- Contrast trim round the front and sides of a toy robot's shin. It goes on last, by hand, and bridges the joint between the boot's halves at the front.
- Datum: floor under the knee axis; x sideways, y back, z up.
- Shin where the band lies: about ±19.2 wide with its front at y −16.5 at z 60; ±18.3 and −15.4 at z 74; front corners near 6 mm in radius.
- Step below the band, 1 mm deep: z 62.6 at the front, dipping to 58.3 near y −1.4, rising to 66.4 at y 14.6.
- Two pawls on the shin's sides at y −0.8: 6 mm wide, 0.85 mm high, ramped on top, undersides at z 70.4.
- The back of the shin stays uncovered.
- A child will pick at it. 400,000 a year.

An open U of ABS can be put on from the front and pushed down over the pawls, without screws. It is 1.2 mm thick and stands about 0.25 mm proud of the shin below.

Passing the pawls spreads each side by about 0.8 mm, some 15 mm from the front. The strain is 3 × 1.2 × 0.8 / (2 × 15²), or 0.6%, which ABS takes easily.

The lower edge follows the dip in the step, with 0.1 mm of clearance at the front and about 0.3 mm at the sides. The upper edge dips as well and comes to rest just under the pawls. To slide forward, the band would have to climb out of the dip, and the pawls prevent that. So one pair of catches holds it both ways.

They don't hold it against picking. With the pawls alone, each side ends free, 15 mm behind its pawl, and stands 1.2 mm proud of the bare shin there, enough for a fingernail. With ABS at 2300 MPa and a side 12 mm high (I = 12 × 1.2³ / 12 = 1.73 mm⁴), a pull on the end, 30 mm from the front, springs the side off its pawl at 0.8 × 6 × 2300 × 1.73 / (15² × (3 × 30 − 15)), or 1.1 N. A child gets such a band off. So once it is on, thin solvent cement is run in behind the last 8 mm of each side, where the gap is 0.06 mm. It welds about 8 × 11 mm of each side to the shin, ABS to ABS, and leaves no free end to spring; the pawls hold the band while it sets. After that the boot can't be opened without breaking the band, so the boot's drive is tested first.

The band is 13.5 mm high at the front and nearly 12 mm at the pawls. The stepped buckle on its front is decoration.

The part in CadQuery (millimetres):

```python
"""Shin band."""

import math
import cadquery as cq

CEMENT = 0.06  # the gap behind the band; solvent cement fills it along the last 8 of each side
BAND_STEP = 1
SHIN = [(1, -22, 33.5, 22.6), (30, -20.5, 30, 21.9), (60, -17.5, 25.6, 20.2), (74, -16.4, 23.6, 19.3), (88, -15.4, 19, 18)]  # (z, front, back, half width)
BAND_LOW = [(-30, 62.6), (-10, 62.6, 8), (-1.5, 57.6, 6), (40, 81)]
BAND_HIGH = [(40, 92), (-2, 68.6, 7), (-9.4, 76.2, 8), (-30, 76.2)]
Z = cq.Vector(0, 0, 1)


def tan(degrees):
    return math.tan(math.radians(degrees))


def oblong(u0, u1, v0, v1, r):
    return [(u0, v0, r), (u1, v0, r), (u1, v1, r), (u0, v1, r)]


def outline(corners, inset=0.0):
    """A closed wire through corners (u, v) or (u, v, radius), each side moved inward by inset."""
    points = [cq.Vector(c[0], c[1], 0) for c in corners]
    hand = math.copysign(1, sum(a.cross(b).z for a, b in zip(points, points[1:] + points[:1])))
    bends = []
    for k, corner in enumerate(corners):
        a = (points[k] - points[k - 1]).normalized()
        b = (points[(k + 1) % len(points)] - points[k]).normalized()
        at = points[k] + Z.cross(a + b) * (hand * inset / (1 + a.dot(b)))
        r = max(corner[2] - inset * math.copysign(1, hand * a.cross(b).z), 0.15) if corner[2:] else 0
        half = math.acos(max(-1, min(1, a.dot(b)))) / 2
        middle = at + (b - a).normalized() * (r * (1 / math.cos(half) - 1)) if r else None
        bends.append((at - a * (r * math.tan(half)), middle, at + b * (r * math.tan(half))))
    edges = []
    for (start, middle, end), (following, _, _) in zip(bends, bends[1:] + bends[:1]):
        if middle is not None:
            edges.append(cq.Edge.makeThreePointArc(start, middle, end))
        if (following - end).Length > 1e-6:
            edges.append(cq.Edge.makeLine(end, following))
    return cq.Wire.assembleEdges(edges)


def stack(levels, ruled=True):
    """A solid through levels (height, corners, inset)."""
    wires = [outline(corners, inset).moved(cq.Location(cq.Vector(0, 0, h))) for h, corners, inset in levels]
    return cq.Workplane(obj=cq.Solid.makeLoft(wires, ruled))


def pad(corners, h0, h1, edge, draft, inset=0.0):
    """An outline raised from h0 to h1, narrowing by the draft, with its far edge rounded."""
    block = stack([(h0, corners, inset), (h1, corners, inset + (h1 - h0) * tan(draft))])
    return block.faces(">Z").edges().fillet(edge)


def side_slab(corners):
    """A side view outline, raised from the middle plane to the left."""
    wire = outline(corners).moved(cq.Location(cq.Plane.named("YZ")))
    return cq.Workplane("YZ").newObject([wire]).toPending().extrude(30)


def even(rows, count):
    """Rows at even steps, on curves that pass through the given ones and never overshoot them."""
    steps = [math.hypot(b[0] - a[0], max(abs(v - u) for u, v in zip(a[1:4], b[1:4]))) for a, b in zip(rows, rows[1:])]
    rates = [[(v - u) / h for u, v in zip(a, b)] for a, b, h in zip(rows, rows[1:], steps)]
    slopes = [rates[0], *([2 * p * q / (p + q) if p * q > 0 else 0 for p, q in zip(a, b)] for a, b in zip(rates, rates[1:])), rates[-1]]
    out = []
    for i in range(count):
        s, k = i * sum(steps) / (count - 1), 0
        while k < len(steps) - 1 and s > steps[k]:
            s, k = s - steps[k], k + 1
        t, h = s / steps[k], steps[k]
        out.append([(1 + 2 * t) * (1 - t) ** 2 * a + t * (1 - t) ** 2 * h * p + t * t * (3 - 2 * t) * b + t * t * (t - 1) * h * q for a, b, p, q in zip(rows[k], rows[k + 1], slopes[k], slopes[k + 1])])
    return out


def shin(wall):
    def half(front, back, wide):
        return [(-3, front - 3 * tan(1.5)), (wide, front + wide * tan(1.5), 7), (wide, back - wide * tan(1.5), 10.5), (-3, back + 3 * tan(1.5))]

    return stack([(z, half(*row), wall) for z, *row in even(SHIN, 7)], ruled=False)


BUCKLE = cq.Plane(origin=(0, -16.6, 72), xDir=(1, 0, 0), normal=(0, -1, tan(4.5)))  # on the band's front

strap = side_slab([*((y, z + 0.1, *r) for y, z, *r in BAND_LOW), *BAND_HIGH]).intersect(side_slab(oblong(-30, 14.6, 50, 77.2, 2)))

buckle = (
    pad(oblong(-7.6, 7.6, -6.2, 4, 2.4), -0.2, 0.9, 0.4, 8)
    .union(pad(oblong(-6.4, 6.4, -4.8, 8.2, 2), -1.4, 1.6, 0.6, 8, -0.15))
    .union(pad(oblong(-4.4, 4.4, -3.4, -0.4, 1.4), 1.4, 2.1, 0.4, 10))
)

inside = shin(BAND_STEP - CEMENT).intersect(
    cq.Workplane("XY", origin=(0, 0, 50)).box(30, 60, 37, centered=(False, True, False))
)

band = (
    shin(-0.25)
    .intersect(strap)
    .mirror("YZ", union=True)
    .union(cq.Workplane(obj=buckle.val().moved(cq.Location(BUCKLE))))
    .cut(inside.mirror("YZ", union=True))
)

result = band
```
